The wing skins of a survey drone are 0.7 mm plastic sheet and buckle unless they are held at close spacing. This member ties upper and lower skin together along one line, 262 mm ahead of the root trailing edge. Similar lines lie 26 mm ahead of it and 28 mm behind.

Distances run outboard from the wing's root face.
- It fits between rib faces at 3 and 863.5 mm.
- The space between the skins is about 37 mm high at the inner end and 22 mm at the outer.
- It crosses 3 mm ribs at 150, 549 and 690 mm, and 6 mm ribs at 293 and 357 mm. The 6 mm ribs carry the rotor booms and should lose as little depth as possible.
- Ribs are lowered on to it from above and can be notched from below.
- It carries only the force that keeps the skins flat. Mass matters.
- One per wing, 240 a year.

Keeping a skin flat takes little force but needs contact along the whole line, so a light full-depth web beats a small stiff strip. I use 3 mm rigid PVC foam, bonded to both skins. It is routed from sheet, because laser-cutting PVC gives off corrosive fumes.

The web is 860 mm long and tapers with the wing from about 37 to 22 mm. Its edges are cut square and follow the skins less a 0.06 mm glue line at the tighter face. The upper skin slopes across the 3 mm thickness, so at the rear face the gap there opens to about 0.4 mm at the inner end and 0.9 mm at the outer; thickened epoxy fills it.

At each rib it has a slot open at the top, 0.2 mm wider than the rib, so the ribs drop in and stand in place while the glue sets. At the 3 mm ribs 8 mm of foam remains below the slot. At the two boom ribs only 4 mm remains, so those ribs give up just a 4 mm notch.

The foam is fragile at these necks until it is bonded to the lower skin.

The model, in FreeCAD:

```python
"""Wing stringer B, drawn lying flat: x runs outboard from the wing's root face, y up from the chord plane. In the functions for the wing's skins y runs aft from the root trailing edge."""

import math
import FreeCAD as App
import Part
from FreeCAD import Vector

GLUE = 0.06
PLY = 3
THICK_PLY = 6
INCIDENCE = 2.3  # the wing's flat underside lies level
WING_FOIL = {1: ([(0, 0.042), (0.15, 0.105)], 0.42, 0.68, 0.185), -1: ([(0, 0.028)], 0.08, 0.27, math.tan(math.radians(INCIDENCE)))}
ROOT_CHORD, END_CHORD, END_TE = 330, 224, -52
PANEL = 1065  # root to the tip piece
SKIN = 0.7
EDGE = 0.9  # half the trailing edge's thickness
WING_ROWS = [(0, -ROOT_CHORD, 0), (PANEL, END_TE - END_CHORD, END_TE)]
BOOM_X, BOOM_RIB_GAP = 325, 64
STRINGER_T = 3
STRINGER_NECK = 4
WING_STRINGER = (-262, 3, 863)
AILERON_X0, AILERON_X1 = 552, 1040
RIB_XS = (150, BOOM_X - BOOM_RIB_GAP / 2, BOOM_X + BOOM_RIB_GAP / 2, AILERON_X0 - PLY, 690, 865, AILERON_X1 + PLY)


def row_at(rows, at):
    """The row between two rows of a table, by its first column."""
    k = min(max(sum(r[0] <= at for r in rows), 1), len(rows) - 1)
    a, b = rows[k - 1], rows[k]
    return [u + (v - u) * (at - a[0]) / (b[0] - a[0]) for u, v in zip(a, b)]


def foil_points(foil, lead, trail, inset=0.0):
    """Points (y, height) of one side of an aerofoil: its Bezier polygon, the end of its flat, and its blunt trailing edge. inset gives the inside of a skin."""
    nose, aim, end, slope = foil
    chord = trail - EDGE / 2 - lead
    points = [Vector(lead, 0, 0)]
    points += [Vector(lead + t * chord, h * chord + EDGE, 0) for t, h in nose + [(t, slope * (1 - t)) for t in (aim, end, 1)]]
    points.append(Vector(trail, 0, 0))
    ways = [(b - a).normalize() for a, b in zip(points, points[1:])]
    inward = [Vector(w.y, -w.x, 0) for w in [ways[0], *ways, Vector(-ways[-1].x, ways[-1].y, 0)]]
    shifts = [(a + b) * (inset / (1 + a.dot(b))) for a, b in zip(inward, inward[1:])]
    return [p + s for p, s in zip(points, shifts)]


def foil_z(foils, rows, side, x, y, inset=0.0):
    """Height of an aerofoil's upper or lower skin over a point of its plan."""
    points = foil_points(foils[side], *row_at(rows, x)[1:], inset=inset)
    curve = Part.BezierCurve()
    curve.setPoles(points[:-2])
    line = curve.toShape().discretize(Number=121) + [points[-2]]
    return side * row_at([(p.x, p.y) for p in line], y)[1]


def rib_thickness(x):
    return THICK_PLY if x in RIB_XS[1:3] else PLY


def stringer_edge(side, x, y):
    return side * min(side * foil_z(WING_FOIL, WING_ROWS, side, x, y + k * STRINGER_T / 2, SKIN + GLUE) for k in (-1, 1))


def stringer_lap(x, y):
    """Height at which a rib and a stringer are halved together."""
    low, high = (stringer_edge(side, x, y) for side in (-1, 1))
    return low + (STRINGER_NECK if x in RIB_XS[1:3] else min(2 * STRINGER_NECK, (high - low) / 2))


def stringer(y, x0, x1):
    xs = [x0 + (x1 - x0) * k / 6 for k in range(7)]
    points = [Vector(x, stringer_edge(side, x, y), -STRINGER_T / 2) for side in (-1, 1) for x in xs[::-side]]
    outline = Part.Face(Part.makePolygon(points + points[:1]))
    part = outline.extrude(Vector(0, 0, STRINGER_T))
    for x in RIB_XS:
        if x0 < x < x1:
            width = rib_thickness(x) + 0.2
            part = part.cut(Part.makeBox(width, 40, STRINGER_T, Vector(x - width / 2, stringer_lap(x, y), -STRINGER_T / 2)))
    return part


result = stringer(*WING_STRINGER)
Part.show(result)
```
